- Main beam of a take-out robot. A carriage runs along its top. Datum: x = 0 over the middle of the robot's foot, y = 0 on the beam's centre line.
- Below: a base that supports it up to x = 990, with M12 threads at x = 10, 280, 620 and 920, y = ±32, and 8 mm dowels at x = 140 and 780, y = 0.
- On top: two rails from x = -288 to 1972 at y = ±72, on bars that are welded on. Between them are belt clamps at x = -190 and 1954, an anchor block at x = -259 for the first clamp's jack screw, end stops from x = -50 and 1920 outward, and a switch cam from x = 164 to 1924 at y = -36.
- On the rear side: a chain tray and a switch bar. End caps close it.
- Load: 120 kg at x = 1690, with 0.8 kN m of twist. The twist may lower an arm 1.2 m out by 0.5 mm.
- 300 a year.

Twist rules this beam, so it has to be a closed section. Box section of 203.2 × 139.7 × 7.94 mm in S235 has a torsion constant of about 3.2×10⁷ mm⁴. Over the 700 mm beyond the base it turns 0.8×10⁶ × 700 / (79 000 × 3.2×10⁷) = 0.0002 rad, or 0.3 mm at the arm. Bending adds only about 0.04 mm under the carriage.

It is sawn to 2300 mm, which covers the rails and the outer belt clamp.

The M12 bolts hold the bottom wall from inside. Above each is a 21 mm hole in the top wall, which lets the 18 mm head and the key through.

The wall is thick enough to tap, so rails, stops, clamps and tray need no nuts inside a tube that nobody can reach into. All holes are made after the rail bars are welded on and the whole is stress-relieved, because welding would shift them.

The part in CadQuery (millimetres):

```python
"""Traverse beam."""

import cadquery as cq

SLIP = 0.02
RAIL_PITCH = 60
BELT_CLAMP_L, BELT_TAIL = 64, 22
JACK_GAP = 5
OVERTRAVEL = 10  # from the end of a working stroke to its buffer
END_BUFFER_L = 30
SENSOR = (34, 18, 18)
SENSOR_REACH = 18


def grid(us, vs):
    """All points of these coordinates; a single number stands for itself."""
    us, vs = ([v] if isinstance(v, (int, float)) else v for v in (us, vs))
    return [(u, v) for u in us for v in vs]


def pair(middle, apart):
    return middle - apart / 2, middle + apart / 2


def row(first, pitch, count):
    return [first + k * pitch for k in range(count)]


def rail_holes(length):
    count = int((length - 30) // RAIL_PITCH) + 1
    return row((length - (count - 1) * RAIL_PITCH) / 2, RAIL_PITCH, count)


TUBE, TUBE_WALL, TUBE_R, TUBE_X = (203.2, 139.7), 7.938, 12, (-290, 2010)
TUBE_L = TUBE_X[1] - TUBE_X[0]
TRAVERSE_STROKE = 1750
Z_RAIL_X, Z_RAIL_L, Z_RAIL_Y = -288, 2260, 72
Z_RAIL_SCREWS = grid([Z_RAIL_X + x for x in rail_holes(Z_RAIL_L)], pair(0, 2 * Z_RAIL_Y))
BEAM_BOLTS = grid((10, 280, 620, 920), pair(0, 64))
BEAM_DOWELS, BEAM_DOWEL, BOLT_ACCESS = (140, 780), (8, 20), 21
CAP_T = 3.04
CAP_SCREW, CAP_SCREW_PITCH = (4, 12), 0.7  # ISO 261, coarse
CAP_SCREWS = grid(pair(0, 140), pair(0, TUBE[1] - TUBE_WALL))
Z_CLAMP_X = (-190, 1954)
TAIL_BOLTS = grid([x + s * (BELT_CLAMP_L / 2 + 11) for s, x in zip((-1, 1), Z_CLAMP_X)], (-15, 15))
ANCHOR = (20, 52, 22)
ANCHOR_X = Z_CLAMP_X[0] - (BELT_CLAMP_L / 2 + BELT_TAIL + JACK_GAP)
ANCHOR_SCREWS = grid(ANCHOR_X - ANCHOR[0] / 2, pair(0, 32))
Z_DRIVE_X = 60
TOE = (140, 31)
Z_STOP_Y = 36.5
Z_RANGE = (-OVERTRAVEL, TRAVERSE_STROKE + OVERTRAVEL)
Z_STOP_SCREWS = [
    (Z_DRIVE_X + s * (TOE[0] / 2 + END_BUFFER_L + x) + end, Z_STOP_Y)
    for s, end in zip((-1, 1), Z_RANGE)
    for x in (24, 46)
]
MOULD_ZONE = 850  # traverse from home at which arm and tool are clear of the platens of a 550 t machine
ZONE_BAR_H = 57.15
Z_SENSOR_X, Z_SENSOR_Y = (160, -15), -36
Z_CAM_H = 28.575
Z_CAM_X = Z_SENSOR_X[0] + SENSOR_REACH - SENSOR[1] / 2 - OVERTRAVEL / 2
Z_CAM_SCREWS = grid(row(Z_CAM_X + 30, 340, 6), Z_SENSOR_Y)
ZONE_BAR_X = Z_SENSOR_X[1] - SENSOR_REACH + SENSOR[1] / 2 + MOULD_ZONE
ZONE_BAR_SCREWS = grid(Z_CAM_H - ZONE_BAR_H + 10, row(ZONE_BAR_X + 40, 280, 4))  # (z, x)
Z_TRAY_X = (800, 1960)
Z_TRAY_Z = (-154, -96)
Z_TRAY_SCREWS = grid(Z_TRAY_Z[1] - 12, row(Z_TRAY_X[0] + 40, 270, 5))  # (z, x)

# Rectangular tube
section = cq.Workplane("YZ", origin=(TUBE_X[0], 0, -TUBE[1] / 2))
bore = (
    section.rect(TUBE[0] - 2 * TUBE_WALL, TUBE[1] - 2 * TUBE_WALL)
    .extrude(TUBE_L)
    .edges("|X")
    .fillet(TUBE_R - TUBE_WALL)
)
beam = (
    cq.Workplane("YZ", origin=(TUBE_X[0], 0, -TUBE[1] / 2))
    .rect(*TUBE)
    .extrude(TUBE_L)
    .edges("|X")
    .fillet(TUBE_R)
    .cut(bore)
)

# Bottom wall, drilled from its inner face
floor = cq.Workplane("XY", origin=(0, 0, TUBE_WALL - TUBE[1]))
beam = beam.copyWorkplane(floor).pushPoints(BEAM_BOLTS).hole(13.5, TUBE_WALL)
beam = beam.copyWorkplane(floor).pushPoints(grid(BEAM_DOWELS, 0)).hole(BEAM_DOWEL[0] + SLIP, TUBE_WALL)

# Top wall: access to the beam bolts, and threads
top = cq.Workplane("XY")
for d, points in (
    (BOLT_ACCESS, BEAM_BOLTS),
    (6, Z_RAIL_SCREWS),
    (8, ANCHOR_SCREWS + Z_STOP_SCREWS),
    (5, Z_CAM_SCREWS),
    (6, TAIL_BOLTS),
):
    beam = beam.copyWorkplane(top).pushPoints(points).hole(d, TUBE_WALL)

# Side wall: threads for the cable tray and the zone bar
side = cq.Workplane("ZX", origin=(0, TUBE[0] / 2, 0))
beam = beam.copyWorkplane(side).pushPoints(Z_TRAY_SCREWS + ZONE_BAR_SCREWS).hole(5, TUBE_WALL)

# Blind threads for the end caps
d, length = CAP_SCREW
for x, way in zip(TUBE_X, (-1, 1)):
    end = cq.Workplane(cq.Plane(origin=(x, 0, -TUBE[1] / 2), xDir=(0, way, 0), normal=(way, 0, 0)))
    beam = beam.copyWorkplane(end).pushPoints(CAP_SCREWS).hole(d, length + 2 * CAP_SCREW_PITCH - CAP_T)
    beam = (
        beam.copyWorkplane(end)
        .pushPoints(CAP_SCREWS)
        .hole(round(d - CAP_SCREW_PITCH, 1), length + 4 * CAP_SCREW_PITCH - CAP_T)
    )

result = beam
```
